The motor pulleys in a robot's wrist have 16 teeth of 5 mm pitch and a fixed rim at one end only, because their grooves are cut in from the other; after cutting, that open end needs a rim too, so that the belt can't wander off. The track is 24.3 mm across its teeth, the belt's back lies 1.7 mm above them, and beyond the track stands an aluminium step of 16 mm diameter and 2 mm height. It runs in grease-free air at about 5,000 rpm, and 1,000 are needed a year.

A flat steel ring is all the open end needs. The belt's back runs at a diameter of 24.3 + 2 × 1.7 = 27.7 mm, so an outside diameter of 30 stands 1.1 mm above it and guides the belt over its full thickness.

The bore of 16.1 mm drops over the 16 mm step with 0.05 mm all round, which centres the ring well enough for a part that only guides. At 1 mm thickness it takes half of the step's height. The other half is left to be staked over it.

I cut it by laser from DC01 sheet, since 1,000 a year don't need a punch. Tumbling takes off the burr that would otherwise fray the belt, and zinc plating keeps rust away.

CAD program (build123d, mm):

```python
"""Small belt flange."""

from math import acos, sin, tan
from build123d import *

BELT_FLANGE = 1
SMALL_FLANGE_D = 30
SMALL_STEP_R = 8


def outline(corners):
    """A polygon; a third number rounds that corner."""
    bends = []
    for before, (x, y, *radius), after in zip([corners[-1], *corners], corners, [*corners[1:], corners[0]]):
        corner = Vector(x, y)
        if radius:
            back, on = ((Vector(c[:2]) - corner).normalized() for c in (before, after))
            r, half = radius[0], acos(back.dot(on)) / 2
            bends.append([corner + back * (r / tan(half)), corner + (back + on).normalized() * (r / sin(half) - r),
                          corner + on * (r / tan(half))])
        else:
            bends.append([corner])
    with BuildSketch() as sketch:
        with BuildLine():
            for bend, following in zip(bends, [*bends[1:], bends[0]]):
                if len(bend) > 1:
                    ThreePointArc(*bend)
                Line(bend[-1], following[0])
        make_face()
    return sketch.sketch


def turn(profile, place=Location(), mode=Mode.ADD):
    """Revolves a profile (r, z) about the z axis of a place."""
    revolve(place * (Plane.XZ * outline(profile)), Axis(place.position, place.z_axis.direction), mode=mode)


def tube(bore, d, z0, z1):
    return [(bore / 2, z0), (d / 2, z0), (d / 2, z1), (bore / 2, z1)]


bore = 2 * SMALL_STEP_R + 0.1
d = SMALL_FLANGE_D
width = BELT_FLANGE

with BuildPart() as ring:
    turn(tube(bore, d, 0, width))

result = ring.part
```
